A small brushed motor drives a rotor through one pair of spur gears, and this is the gear on the motor's shaft. Measured from the motor's front face, the knurled shaft is 1 mm thick and 4.8 long, and the mating PA6 gear has its teeth from 1.4 to 3.9 mm, with 54 teeth of module 0.4, a pressure angle of 20°, a profile shift of −0.45, a tip radius of 11.0, a root radius of 10.04 and 0.11 mm taken off the thickness of each tooth for backlash, at a centre distance of 12.6 mm. It turns at up to 33,000 rpm, carries 1.9 mN m at most, runs dry, must allow the large gear to swell by 1% in damp air, and is needed 400,000 times a year.

The centre distance fixes the tooth count: 2 × 12.6/0.4 − 54 = 9. So few teeth would be undercut at the root, so the profile is shifted outward by 0.45 module, which balances the mating gear's shift.

Acetal runs dry against PA6, and moulding gives the teeth at no extra cost per piece. Teeth and bore lie in the same half of the mould, so they run true to each other.

The load on a tooth is 1.9/1.8 = 1.1 N. The tip radius is 2.33 mm and the root radius 1.36, which leaves 0.23 mm of clearance at both roots. A swelling of 1% takes 0.11 of it. The pinion's teeth are thinned by 0.05 mm and the gear's by 0.11, which gives 0.16 mm of backlash, and the swelling takes 2 × 0.11 × tan 20° = 0.08 of that.

The pinion is 3.6 mm wide and so overlaps the gear's 2.5 mm at both sides, even if it is pressed on a little too far or too short. The 0.96 mm bore grips the knurl, and still has 0.88 mm of material to the tooth roots. A chamfer at one end starts it on the shaft.

The model, in CadQuery:

```python
"""Pinion. z = 0 is its end away from the motor, 4.4 mm from the motor's front face; z runs toward the motor."""

import math
import cadquery as cq

TIGHT = 0.04
MODULE = 0.4
PINION_TEETH = 9
SHIFT = 0.45
PINION_TOOTH = (0.87, 1.55, 0.05)
MOTOR_SHAFT_D = 1
PINION_W = 3.6


def polar(radius, angle):
    return radius * math.cos(math.radians(angle)), radius * math.sin(math.radians(angle))


def gear_outline(teeth, shift, addendum, dedendum, thinning, phase):
    """Involute teeth at 20 degrees; the middle of one lies at the angle phase."""
    pitch = MODULE * teeth / 2
    base, tip, root = pitch * math.cos(math.radians(20)), pitch + MODULE * (addendum + shift), pitch - MODULE * (dedendum - shift)
    involute = lambda r: math.sqrt((r / base) ** 2 - 1) - math.acos(base / r)
    thickness = MODULE * (math.pi / 2 + 2 * shift * math.tan(math.radians(20))) - thinning
    half = lambda r: math.degrees(thickness / (2 * pitch) + involute(pitch) - involute(max(r, base)))
    step = 360 / teeth
    spot = lambda r, way, middle: polar(r, middle + way * half(r))
    flank = (base + tip) / 2

    outline = cq.Workplane("XY").moveTo(*spot(root, -1, phase))
    for k in range(teeth):
        middle = phase + k * step
        if k > 0:
            outline = outline.lineTo(*spot(root, -1, middle))
        outline = (
            outline.lineTo(*spot(base, -1, middle))
            .threePointArc(spot(flank, -1, middle), spot(tip, -1, middle))
            .lineTo(*spot(tip, 1, middle))
            .threePointArc(spot(flank, 1, middle), spot(base, 1, middle))
            .lineTo(*spot(root, 1, middle))
        )
    return outline.close()


pinion = (
    gear_outline(PINION_TEETH, SHIFT, *PINION_TOOTH, 0)
    .extrude(PINION_W)
    .faces(">Z")
    .workplane()
    .hole(MOTOR_SHAFT_D - TIGHT)
)

# The chamfer at the mouth of the bore
pinion = (
    pinion.faces(">Z")
    .edges(cq.selectors.RadiusNthSelector(0))
    .chamfer(0.15 + TIGHT / 2)
)

result = pinion
```
